Fixed body of a low rotary stage. Origin: axis on mounting face; rear +y; mm.
- Host: M6 grid of 25; 200 x 175 and 175 x 200.
- Bearing outer ring: 146 diameter, z 5.5 to 13.5, abutment bore 142. Its clamp, 158 diameter, has eighteen M3 threads on 152, from 10°.
- Iron rings, 158.6 to 207.4 diameter, on z 2.8; six M2.5 on 184, from 112.5°.
- Coil board, 222 diameter, underside z 7.3; six M2.5 on 214, from 0°; tongues reach y 121 within x ±27.5.
- Turning above: scale, 222.8 diameter; rim, 230, underside z 21.2. Keep dust out.
- Scale screws on 214 need a driver from below.
- Rear: wiring; earth lug on bare metal at z 4, M2.5 at (-24.5, 130.5); readhead support, 23.9 wide, front y 112.2, underside z 4, M2.5 at (±7, 125); cover, tab and panel, 70 wide, M2.5 at x ±31.5, y 114.8, 125, 137 (z 7.5).
- Load: 420 N down, 20 off axis.
- 150 a year.

The heights are fixed by what sits inside, so the base is mostly a set of accurate steps. I mill it from 6061-T6 plate, which needs no tooling at 150 a year, and turn the bearing seat. The body is 232 square and 15 thick. Its M6 counterbores are 7 deep, which sinks the heads and leaves 8 mm beneath them.

The seat is 146.02 mm in diameter, since a press fit would add to the bearing's preload. Its boss ends at z 12, so the ring stands 1.5 mm proud and can centre its clamp. A ledge at z 7.3 carries the coil board.

A round wall rises to z 20.5, 0.7 under the turning rim, as a labyrinth. Its 224.4 mm bore clears the scale by 0.8. At the rear the wall is notched 56 wide. A 24 mm channel ends at y 112.2, so its end wall stops the readhead's support short of the scale. One 3.4 mm hole at y 107 admits the driver; the scale turns to bring each screw over it.

The model, in FreeCAD:

```python
"""Base."""

import math

import FreeCAD as App
import Part
from FreeCAD import Vector

TABLE_R = 115
BASE_SIDE, BASE_T, BASE_CORNER_R = 232, 15, 50
WALL_Z = 20.5
WALL_IN_R = 112.2
EDGE, LEAD_IN = 0.3, 0.5
MOUNT_LONG, MOUNT_SHORT = 200, 175  # two crossed rectangles for a 25 mm breadboard grid
MOUNT_D, MOUNT_CBORE_D = 6.6, 11  # for ISO 4762 M6
MOUNT_CBORE_DEPTH = 7
BEARING_OUT_R = 73
BEARING_T = 8
BEARING_Z = 5.5
BEARING_TOP = BEARING_Z + BEARING_T
BASE_SEAT_R = BEARING_OUT_R + 0.01
SHOULDER_OUT_R = 71
PROUD = 1.5  # the outer ring stands so far out of its seat, as the pilot for its clamp
CLAMP_THREAD, CLAMP_SCREWS = 3, 18  # at 0.7 N m each they press the bearing's outer ring with 10 kN
OUTER_SCREW_R = 76
CLAMP_CBORE_D = 6.2
CLAMP_CBORE_DEPTH = 2
BOSS_R, BOSS_Z = 79, BEARING_TOP - PROUD
SCREW = 2.5  # the usual screw of the stage
FLOOR_Z = 2.8
COIL_T = 2.5
FILM_T = 0.1  # self-adhesive polyester of class 130, with its adhesive
BOND, COIL_BOND = 0.05, 0.1  # epoxy under each lamination, and between the coils and the board with its tracks
BED = 0.15  # wet epoxy under the coil unit takes up the stack's scatter, so that the board seats on its ledge alone
LAMINATIONS, LAMINATION_T = 3, 0.5  # they close the flux above the aluminium floor, at 1.2 T
IRON_TOP = FLOOR_Z + LAMINATIONS * (BOND + LAMINATION_T)
FILM_Z = IRON_TOP + BED
COIL_Z = FILM_Z + FILM_T
BOARD_Z = COIL_Z + COIL_T + COIL_BOND
COIL_R = 92
COIL_START = 112.5  # the first coil of phase U
POCKET_R = 104
IRON_SCREWS = 6
BOARD_SCREW_R = 107
BOARD_SCREWS = 6
SCALE_OUT_R = 111.4
ACCESS_D = 3.4  # a driver reaches each scale screw from below, at the head's place, while the table turns on its bearing
HEAD_GAP = 0.8
HEAD_Y = SCALE_OUT_R + HEAD_GAP  # the channel ends here, and its end wall sets the gap
CHANNEL_W = 24
SUPPORT_SCREW_X, SUPPORT_SCREW_Y = 7, 12.8
SCALE_SCREW_R = 107
TAB_W = 70
HOUSING_END_Y, HOUSING_ROOT_R = 137, 6
BAY_W, BAY_Y, BAY_Z, BAY_CORNER_R = 56, 121.5, 4, 3.5
REAR_SCREW_X, COVER_SCREW_Y, TAB_SCREW_Y, REAR_THREAD_DEPTH = 31.5, 114.8, 125, 6
PANEL_SCREW_Z = 7.5
EARTH_X = -24.5
EARTH_Y = 130.5
TAP_DRILL = {2: 1.6, 2.5: 2.05, 3: 2.5, 5: 4.2}
CLEAR = {2: 2.4, 2.5: 2.9, 3: 3.4}
RUN_OUT = {2.5: 1, 3: 1, 5: 1.2}  # drilled this much deeper than tapped


def polar(r, angle):
    return r * math.cos(math.radians(angle)), r * math.sin(math.radians(angle))


def angles(count, start=0):
    return [start + 360 * k / count for k in range(count)]


def bolt_circle(r, count, start=0):
    return [polar(r, a) for a in angles(count, start)]


def pair(x, y):
    return [(-x, y), (x, y)]


def corners(x, y):
    return [(x, y), (-x, y), (-x, -y), (x, -y)]


MOUNT_HOLES = corners(MOUNT_LONG / 2, MOUNT_SHORT / 2) + corners(MOUNT_SHORT / 2, MOUNT_LONG / 2)
OUTER_HOLES = bolt_circle(OUTER_SCREW_R, CLAMP_SCREWS, 180 / CLAMP_SCREWS)
ACCESS_HOLE = (0, SCALE_SCREW_R)
IRON_HOLES = bolt_circle(COIL_R, IRON_SCREWS, COIL_START)
BOARD_HOLES = bolt_circle(BOARD_SCREW_R, BOARD_SCREWS)
COVER_HOLES = pair(REAR_SCREW_X, COVER_SCREW_Y)
TAB_HOLES = pair(REAR_SCREW_X, TAB_SCREW_Y)
SUPPORT_HOLES = pair(SUPPORT_SCREW_X, HEAD_Y + SUPPORT_SCREW_Y)
BAY_HOLES = SUPPORT_HOLES + [(EARTH_X, EARTH_Y)]


def cylinders(points, d, z, height):
    """Upright cylinders that stand at height z."""
    return [Part.makeCylinder(d / 2, height, Vector(x, y, z)) for x, y in points]


def tapped_hole(d, depth, place, direction):
    """A blind thread from the given place, with its run-out."""
    return [Part.makeCylinder(d / 2, depth, place, direction),
            Part.makeCylinder(TAP_DRILL[d] / 2, depth + RUN_OUT[d], place, direction)]


def turned(profile):
    """A half section (radius, height), revolved about Z."""
    points = [Vector(r, 0, z) for r, z in profile]
    face = Part.Face(Part.makePolygon(points + points[:1]))
    return face.revolve(Vector(0, 0, 0), Vector(0, 0, 1), 360)


def upright_edges(shape):
    return [e for e in shape.Edges if abs(e.tangentAt(e.FirstParameter).z) > 0.99]


def rounded_box(width, length, height, r, y, z):
    """A box with round upright edges, centred in x, from y and z on."""
    box = Part.makeBox(width, length, height, Vector(-width / 2, y, z))
    return box.makeFillet(r, upright_edges(box))


def base_plate():
    plate = rounded_box(BASE_SIDE, BASE_SIDE, BASE_T, BASE_CORNER_R, -BASE_SIDE / 2, 0)
    tab = Part.makeBox(TAB_W, HOUSING_END_Y, BASE_T, Vector(-TAB_W / 2, 0, 0))
    plate = plate.fuse(tab).removeSplitter()
    roots = [e for e in upright_edges(plate)
             if abs(abs(e.CenterOfMass.x) - TAB_W / 2) < 0.01 and e.CenterOfMass.y < HOUSING_END_Y - 1]
    return plate.makeFillet(HOUSING_ROOT_R, roots)


base = base_plate()
base = base.makeChamfer(EDGE, [
    e for e in base.Edges
    if abs(e.CenterOfMass.z - BASE_T / 2) > BASE_T / 2 - 0.01 and e.CenterOfMass.y < HOUSING_END_Y - 1])
wall = Part.makeCylinder(TABLE_R, WALL_Z - BASE_T, Vector(0, 0, BASE_T))
wall = wall.makeChamfer(EDGE, [e for e in wall.Edges if e.CenterOfMass.z > WALL_Z - 0.01])
base = base.fuse(wall).removeSplitter()

# Bearing seat, coil pocket and the ledge for the coil board
base = base.cut(turned([
    (0, 0), (SHOULDER_OUT_R + EDGE, 0), (SHOULDER_OUT_R, EDGE), (SHOULDER_OUT_R, BEARING_Z), (BASE_SEAT_R, BEARING_Z),
    (BASE_SEAT_R, BOSS_Z - LEAD_IN), (BASE_SEAT_R + LEAD_IN, BOSS_Z), (BOSS_R - EDGE, BOSS_Z), (BOSS_R, BOSS_Z - EDGE),
    (BOSS_R, FLOOR_Z), (POCKET_R, FLOOR_Z), (POCKET_R, BOARD_Z), (WALL_IN_R, BOARD_Z),
    (WALL_IN_R, WALL_Z - LEAD_IN), (WALL_IN_R + LEAD_IN, WALL_Z), (0, WALL_Z)]))

# Notch for the head cover and the board's tongues, the head's channel and the wiring bay
base = base.cut(Part.makeBox(BAY_W, HOUSING_END_Y, WALL_Z, Vector(-BAY_W / 2, COIL_R, BOARD_Z)))
for width, y in ((CHANNEL_W, HEAD_Y), (BAY_W, BAY_Y)):
    base = base.cut(rounded_box(width, BAY_W, BASE_T, BAY_CORNER_R, y, BAY_Z))
base = base.removeSplitter()

holes = cylinders(MOUNT_HOLES, MOUNT_D, 0, WALL_Z)
holes += cylinders(MOUNT_HOLES, MOUNT_CBORE_D, BASE_T - MOUNT_CBORE_DEPTH, MOUNT_CBORE_DEPTH)
# Holes in the mounting face
holes += cylinders(OUTER_HOLES, CLEAR[CLAMP_THREAD], 0, WALL_Z)
holes += cylinders(OUTER_HOLES, CLAMP_CBORE_D, 0, CLAMP_CBORE_DEPTH)
holes += cylinders([ACCESS_HOLE], ACCESS_D, 0, WALL_Z)
holes += cylinders(IRON_HOLES + BOARD_HOLES + BAY_HOLES, SCREW, 0, WALL_Z)
for x, y in COVER_HOLES + TAB_HOLES:
    holes += tapped_hole(SCREW, REAR_THREAD_DEPTH, Vector(x, y, BASE_T), Vector(0, 0, -1))
for x, y in pair(REAR_SCREW_X, HOUSING_END_Y):
    holes += tapped_hole(SCREW, REAR_THREAD_DEPTH, Vector(x, y, PANEL_SCREW_Z), Vector(0, -1, 0))

result = base.cut(holes).removeSplitter()
Part.show(result)
```
